A navigation lidar stands on top of a forklift's post and must look out level, although the post and its lid are welded and painted and never quite true. Three of these parts carry the lidar's plate above the lid. That makes 120 a year.

Seen from the post's axis, they stand at (72, 0), (−60, −45) and (−60, 45) mm. At each place an M6 screw passes down through a 6.6 hole in the plate, which is 4.8 thick, into a thread in the steel lid. The screw pulls with up to 9 kN.

The lidar is held by screws from below, whose heads stand 5 mm under the plate and must not touch the lid. The lidar and plate weigh about 1.2 kg.

The fitter measures the tilt once, at assembly, and it must then stay as set. Indoors.

Jacking nuts or springs could set the tilt, but they can also shake loose. A plain tube cut to the right length cannot, so each truck gets three, and their ends are faced until the lidar stands level.

That asks for a metal that turns quickly and cleanly: 6061-T6 aluminium. The part is 16 across with a 6.6 bore and 9 mm long before it is fitted. The 9 leaves 4 mm under the 5 mm screw heads, so there is length to take off.

Taking 0.1 mm off the front one turns the plate by 0.1/132, about 0.04°. That is fine enough to set by hand.

The end face is 167 mm². The screw's 9 kN presses it with 54 MPa, far below the alloy's yield of about 240, so the length stays as it was cut. The weight of the lidar hardly counts.

CAD program (CadQuery, mm):

```python
"""Levelling spacer. The three are faced to length so that the lidar stands level."""

import cadquery as cq

CLEAR = {3: 3.4, 4: 4.5, 5: 5.5, 6: 6.6, 8: 9, 10: 11, 12: 13.5, 16: 17.5, 20: 22, 22: 22.5}  # clearance holes
level_gap = 9

result = cq.Workplane("XY").circle(8).circle(CLEAR[6] / 2).extrude(level_gap)
```
